A panel timer shows its unit of time, from seconds to tens of hours, in a small window that must be readable without power. We need the wheel that carries the four printed units; yearly need 200,000.

Positions are from the wheel's axis, seen from the front; heights from the front of the deck.

- Bearing in the deck: 2.7 mm bore, narrowing rearward by 0.5° a side to 2.62 mm, 4.7 mm long, open to the front.
- Drive: an idler with 15 teeth, module 0.5, 20°, 8.25 mm away to the right, 4° below level, at height 0.15 to 1.6 mm. It is turned by an 18-tooth selector in 90° clicks, and each click must bring up the next unit. The selector lies in line beyond the idler, and has a tooth straight up when the wheel goes in.
- Window: 4.8 x 3.2 mm with 0.8 mm corners, centred 0.54 mm to the left and 3.25 mm up. The wheel must fill it.
- The units should lie at height 2.6 mm, level with the numerals beside them. The face plate's rear is at 2.8 mm.
- A numeral plate swings round the wheel at that level and leaves a radius of 5.9 mm.
- For assembly, the deck has a dot at radius 6.1 mm, to the lower left at 45°.
- Ambient: -10 to 55 °C.

One click has to turn the wheel by exactly a quarter, so it has 18 teeth like the selector. That also fits the distance: 0.5 x (15 + 18) / 2 = 8.25 mm.

The units are printed on a flat disc in front of the teeth. The window's farthest point is about 5.4 mm from the axis, so a radius of 5.6 mm fills it and stays 0.3 mm clear of the swinging plate. The disc's face is at 2.6 mm, level with the numerals.

Disc, teeth and axle are one PA6 moulding, as the wheel carries almost no load. The 2.6 mm axle uses the full 4.7 mm of the bearing. With 0.1 mm of play, the disc's edge tilts by 0.1 / 4.7 x 5.6 = 0.12 mm, less than the 0.2 mm to the face plate. A 4.4 mm collar keeps the teeth off the deck.

A 1.2 mm bore cores the thick centre and stays outside the window. A dot near the disc's edge is set toward the deck's dot, since the teeth alone would allow 18 positions.

The part in FreeCAD (millimetres):

```python
"""Unit wheel, on its axis as seen from the front: x right, y up, z toward the user. The deck's front is at z = 2.2."""

import math
import FreeCAD as App
import Part
from FreeCAD import Vector

DRAFT = 0.5
DECK_TOP = 2.2
RANGE_NOSE = 90
LETTER_DISC_D = 11.2
MODULE, PRESSURE_ANGLE, BACKLASH = 0.5, 20, 0.1
PINION_TEETH, IDLER_TEETH = 18, 15  # 18 on the selector and on this wheel, 15 on the idler
WHEEL_WAY = 176
GEAR_Z = 2.35
DISC_T = 0.8
AXLE_D = 2.6
AXLE_Z = -2.5
AXLE_COLLAR_D = 4.4
AXLE_BORE = 1.2
MARK_D, MARK_DEPTH, MARK_WAY = 0.8, 0.2, 225  # timing dots: each wheel goes in with its dot toward one on the deck
DISC_MARK_R = 4.9
NUMERAL_Z = 4


def polar(radius, angle, z=0):
    a = math.radians(angle)
    return Vector(radius * math.cos(a), radius * math.sin(a), z)


def meshed(angle, driver, way, teeth):
    """The angle of a wheel that lies that way from its driver, which stands at the given angle."""
    return way + 180 + (180 - (angle - way) * driver) / teeth


IDLER_ANGLE = meshed(RANGE_NOSE, PINION_TEETH, WHEEL_WAY, IDLER_TEETH)


def gear(teeth, angle=0, z=0):
    """Involute spur gear with a tooth at that angle."""
    pitch = MODULE * teeth / 2
    base = pitch * math.cos(math.radians(PRESSURE_ANGLE))
    root, tip = pitch - 1.25 * MODULE, pitch + MODULE

    def involute(r):
        return math.tan(math.acos(base / r)) - math.acos(base / r)

    def half(r):
        return math.degrees((math.pi * MODULE - BACKLASH) / (4 * pitch) + involute(pitch) - involute(r))

    start = max(base, root)
    step = 360 / teeth
    edges = []
    for i in range(teeth):
        middle = angle + i * step
        left, right = ([polar(r, middle + side * half(r), z) for r in (start, pitch, tip)] for side in (1, -1))
        left_foot = polar(root, middle + half(start), z)
        right_foot = polar(root, middle - half(start), z)
        next_foot = polar(root, middle + step - half(start), z)
        edges += [
            Part.LineSegment(right_foot, right[0]).toShape(),
            Part.Arc(*right).toShape(),
            Part.LineSegment(right[-1], left[-1]).toShape(),
            Part.Arc(*left[::-1]).toShape(),
            Part.LineSegment(left[0], left_foot).toShape(),
            Part.Arc(left_foot, polar(root, middle + step / 2, z), next_foot).toShape(),
        ]
    return Part.Face(Part.Wire(edges))


# A wheel with a thrust collar and a long axle
outline = gear(PINION_TEETH, meshed(IDLER_ANGLE, IDLER_TEETH, WHEEL_WAY, PINION_TEETH), GEAR_Z)
wheel = outline.extrude(Vector(0, 0, NUMERAL_Z - GEAR_Z))
collar = Part.makeCylinder(AXLE_COLLAR_D / 2, GEAR_Z - DECK_TOP, Vector(0, 0, DECK_TOP))

axle_length = DECK_TOP - AXLE_Z
axle_end_r = AXLE_D / 2 - axle_length * math.tan(math.radians(DRAFT))
axle = Part.makeCone(axle_end_r, AXLE_D / 2, axle_length, Vector(0, 0, AXLE_Z))
axle = axle.makeChamfer(0.3, [e for e in axle.Edges if abs(e.CenterOfMass.z - AXLE_Z) < 1e-4])

# flat face for the four units, level with the numerals
disc = Part.makeCylinder(LETTER_DISC_D / 2, DISC_T, Vector(0, 0, NUMERAL_Z))

wheel = wheel.multiFuse([collar, axle, disc]).removeSplitter()

disc_top = NUMERAL_Z + DISC_T
bore = Part.makeCylinder(AXLE_BORE / 2, disc_top + 1 - DECK_TOP, Vector(0, 0, DECK_TOP))
timing_dot = Part.makeCylinder(MARK_D / 2, MARK_DEPTH + 1, polar(DISC_MARK_R, MARK_WAY, disc_top - MARK_DEPTH))

result = wheel.cut(bore).cut(timing_dot)
Part.show(result)
```
